Arms, hands and tails of a toy robot turn on small pivot pieces, 300,000 a year, which must also hold any pose. With the pivot axis as datum, an M4 screw passes through and its 7.6 mm head and a nut close on the piece to 6.2 mm; a plated steel rod of 4 mm leaves at right angles to the screw, and a child pushes it in and pulls it out by hand. The heaviest limb asks for 2.1 mNm and the pivot must hold at least ten times that, in a room where the nearest steel face lies 5.5 mm from the axis.

The piece is its own spring, so it has to be soft. In TPU with E of 40 MPa, a barrel moulded 6.3 long and closed to 6.2 pushes back with 40 × 0.1/6.3 × 32 mm² = 20 N. At 0.4 friction on two faces that holds about 48 mNm, and perhaps 35 once it has settled, against the 21 asked. In a hard plastic the same 0.1 would lock the joint.

The barrel is 8.8 across: wider than the screw head, and 1.1 clear of the steel.

The rod's socket is 3.55 in bore and 4.1 deep, so it stretches over the 4 mm rod. I expect about 35 N to pull it out, to be tested. The socket's floor stays 0.55 off the screw's hole.

It is moulded with the parting through the socket's axis; a side core forms the socket and a pin the screw's hole.

CAD program (CadQuery, mm):

```python
"""Connector. The barrel turns about z; the rod's socket opens toward +x. It is drawn as moulded, before screw and rod strain it."""

import cadquery as cq

LEAD_IN = 0.3
ROD_D = 4
BARREL_D = 8.8
BARREL_L = 6.2  # as fitted
BARREL_SQUEEZE = 0.1  # a seventh of a turn of the nut, 20 N
BARREL_BORE = 4.1
BARREL_EDGE = 0.3
SOCKET_D = 6
SOCKET_BLEND = 0.5
SOCKET_MOUTH = 6.7  # from the pivot
SOCKET_FLOOR = 2.6
SOCKET_GRIP = 0.45  # a rod goes in and out with about 35 N, and stays put as it works its pivot

bore_d = ROD_D - SOCKET_GRIP
socket = cq.Workplane("YZ").circle(SOCKET_D / 2).extrude(SOCKET_MOUTH)
connector = (
    cq.Workplane("XY")
    .cylinder(2 * BARREL_L, BARREL_D / 2)
    .rotate((0, 0, 0), (0, 0, 1), 180)
    .union(socket)
    .edges("%BSPLINE")
    .fillet(SOCKET_BLEND)
    .intersect(cq.Workplane("XY").box(2 * BARREL_D, 2 * BARREL_D, BARREL_L + BARREL_SQUEEZE))
    .faces("%PLANE")
    .edges()
    .fillet(BARREL_EDGE)
    .copyWorkplane(cq.Workplane("XY", origin=(0, 0, BARREL_L)))
    .hole(BARREL_BORE)
    .copyWorkplane(cq.Workplane("YZ", origin=(SOCKET_MOUTH, 0, 0)))
    .cskHole(bore_d, bore_d + 2 * LEAD_IN, 90, SOCKET_MOUTH - SOCKET_FLOOR)
)

result = connector
```
